A motor is lifted out of a robot's turret through a hatch in its sloping roof. The part asked for closes that hatch against dust and oil mist, over a rubber gasket, and must bear a hand leaning on it with 200 N. Measure x up the roof from the turret's upright axis. The opening runs from x = −170 to −9 and is 136 mm wide, narrowing behind x = −153 to about 106 at its rear end. Six M4 threads lie at x = −138, −73 and −8, y = ±77. The machined land ends at x = 4, where the casting rises. Behind, it ends at about x = −179, narrowing from 190 mm wide at x = −150 to about 115 at x = −176. The yearly need is 300.

A flat plate suits a flat land, and laser cutting gives the tapered outline without a tool. I use 3 mm mild steel. With 200 N in the middle, between screw rows 154 mm apart, a strip 100 mm wide sees 200 × 154/4 ÷ (100 × 3²/6) = 51 MPa.

The lid runs from x = −176 to 3. That leaves 1 mm to the rising casting in front and about 3 mm of land behind. It is 170 mm wide, so 17 mm of rim lies outside the opening on each side and holds the screws. Toward the rear it narrows to 96 mm, with rounded corners, to follow the roof.

The rear rim is only about 6 mm wide, shrinks to about 3.5 mm at the opening's two rear corners (x = −168.5, y = ±53), and has no screw; the plate's stiffness must press the gasket there. Six 4.5 mm holes clear the M4 screws.

The part in CadQuery (millimetres):

```python
"""Turret lid."""

import cadquery as cq

CLEAR = {3: 3.4, 4: 4.5, 5: 5.5, 6: 6.6, 8: 9, 10: 11, 12: 13.5, 14: 15.5}
PANEL_T = 3
LID = [(-176, 48, 14), (-150, 85, 16), (3, 85, 6)]
LID_XS = (-138, -73, -8)
LID_Y = 77


def flipped(spots):
    """The same spots as seen from the opposite face."""
    return [(x, -y, *rest) for x, y, *rest in spots]


LID_TAPS = [(x, side * LID_Y) for x in LID_XS for side in (1, -1)]
LID_OUTLINE = [(x, y) for x, y, _ in [*LID, *flipped(LID)[::-1]]]

lid = cq.Workplane("XY").polyline(LID_OUTLINE).close().extrude(PANEL_T)
for x, _, radius in LID:
    lid = lid.edges("|Z").filter(lambda e: abs(e.Center().x - x) < 0.01).fillet(radius)

lid = (
    lid.faces(">Z")
    .workplane(origin=(0, 0, PANEL_T))
    .pushPoints(LID_TAPS)
    .hole(CLEAR[4])
)

result = lid
```
